Needed: 5,000 pistons a year for a 6 mm air cylinder in an anodised aluminium body.

- Datum: the face on which the return spring bears, z = 0, z towards the rod
- Bore 6 H8; nitrile U-cup, 6 x 4.5 x 1.1 mm
- Spring: 4.6 mm outside, 3.8 inside, needs guiding; its far seat lies at z = -7.2 and the piston moves 2.85 mm towards it
- Air enters through the bore wall from z = 2.2 to 3.4, with the piston at its forward end
- Carries a ring magnet 5.5 x 4 x 1.5 mm for position switches, and in front of it a 0.8 mm ring with a 3.95 mm hole
- Rod: 2.97 mm, with an M2 end 3.9 mm long; the piston is screwed on from the rear, down the bore, and must centre on the rod
- Thrust 14.8 N at most, 180 cycles a minute

Brass C360 slides on the anodised bore, does not disturb the magnet and turns quickly. The whole piston comes from one chucking, and only the screwdriver slot is milled.

The rear land is 5.95 mm and guides the piston. Next comes the seal groove, 4.5 mm in diameter and 1.3 wide, which gives the 1.1 mm cup some room. The front land is only 5.5 mm, so the incoming air passes it and reaches the cup.

A 3.9 mm spigot, 2.3 long, carries magnet and ring, both bonded. Inside it a socket of 2.98 x 1.5 mm centres the rod, because a thread alone would not. The M2 thread below runs 4.7 mm deep and takes the full rod end.

The tail is 3.4 mm in diameter, so it fits inside the spring, and 3.7 long. At full stroke it stays 7.2 - 2.85 - 3.7 = 0.65 mm clear of the spring's far seat. A slot 0.6 mm wide in its end takes the screwdriver.

CAD program (build123d, mm):

```python
"""Piston. Origin: the face that the spring bears on. The front land is as small as the magnet, so that the air passes it."""

import math
from build123d import *

PITCH = {1.4: 0.3, 2: 0.4, 3: 0.5}  # ISO metric coarse threads
POINT = 140  # of the drills, degrees
BREAK = 0.1  # broken edges of turned pieces
BORE = 6
GUIDE_D = 3
TAIL_D, TAIL_L = 3.4, 3.7  # guides the spring, and stays clear of its far seat
TAIL_SLOT_W, TAIL_SLOT_DEPTH = 0.6, 0.8  # for a screwdriver
PISTON_D, PISTON_LAND = BORE - 0.05, 0.7
CUP_SECTION = 0.75
CUP_ROOM = 1.3
MAGNET_D, MAGNET_BORE, MAGNET_H = 5.5, 4, 1.5
SPIGOT_D = MAGNET_BORE - 0.1  # magnet and keeper are bonded on it
KEEPER_T = 0.8
ROD_D = GUIDE_D - 0.03
SOCKET_D, SOCKET_DEPTH = ROD_D + 0.01, 1.5  # centres the piston on the rod
ROD_M = 2
PISTON_TAP_DEPTH = 4.7  # from the socket's floor
PISTON_L = 2 * PISTON_LAND + CUP_ROOM
PISTON_GROOVE_D = BORE - 2 * CUP_SECTION
SPIGOT_L = MAGNET_H + KEEPER_T
SOCKET_FLOOR = PISTON_L + SPIGOT_L - SOCKET_DEPTH
UP = (Align.CENTER, Align.CENTER, Align.MIN)
DOWN = (Align.CENTER, Align.CENTER, Align.MAX)


def slope(degrees):
    return math.tan(math.radians(degrees))


def core_d(m):
    """The tap drill of a thread."""
    return m - PITCH[m]


def core_depth(m, depth):
    """How deep a blind thread is drilled."""
    return depth + 2 * PITCH[m]


def point_l(d):
    """The length of a drill's point."""
    return d / 2 / slope(POINT / 2)


def turned(*outline):
    """A solid of revolution about z, from its half section as (diameter, z)."""
    with BuildPart() as solid:
        with BuildSketch(Plane.XZ):
            with BuildLine():
                Polyline([(d / 2, z) for d, z in outline], close=True)
            make_face()
        revolve(axis=Axis.Z)
    return solid.part


def drilled(d, depth, mouth=0.0, flat=False):
    """The room of a hole that runs from z = 0 down."""
    rim = [(d + 2 * mouth, 0), (d, -mouth)] if mouth else [(d, 0)]
    return turned((0, 0), *rim, (d, -depth), (0, -depth - (0 if flat else point_l(d))))


def tapped(m, depth):
    """The room of a blind tapped hole."""
    return drilled(m, depth, flat=True) + drilled(core_d(m), core_depth(m, depth))


with BuildPart() as piston:
    Cylinder(TAIL_D / 2, TAIL_L, align=DOWN)
    chamfer(piston.edges().sort_by(Axis.Z)[0], 2 * BREAK)
    add(turned((0, 0), (PISTON_D - 2 * BREAK, 0), (PISTON_D, BREAK), (PISTON_D, PISTON_LAND), (PISTON_GROOVE_D, PISTON_LAND),
               (PISTON_GROOVE_D, PISTON_LAND + CUP_ROOM), (MAGNET_D, PISTON_LAND + CUP_ROOM), (MAGNET_D, PISTON_L - BREAK),
               (MAGNET_D - 2 * BREAK, PISTON_L), (0, PISTON_L)))
    with Locations((0, 0, PISTON_L)):
        Cylinder(SPIGOT_D / 2, SPIGOT_L, align=UP)
    chamfer(piston.edges().sort_by(Axis.Z)[-1], BREAK)
    with Locations((0, 0, PISTON_L + SPIGOT_L)):
        add(drilled(SOCKET_D, SOCKET_DEPTH, BREAK, flat=True), mode=Mode.SUBTRACT)
    with Locations((0, 0, SOCKET_FLOOR)):
        add(tapped(ROD_M, PISTON_TAP_DEPTH), mode=Mode.SUBTRACT)
    with Locations((0, 0, -TAIL_L)):
        Box(2 * TAIL_D, TAIL_SLOT_W, TAIL_SLOT_DEPTH, align=UP, mode=Mode.SUBTRACT)

result = piston.part
```
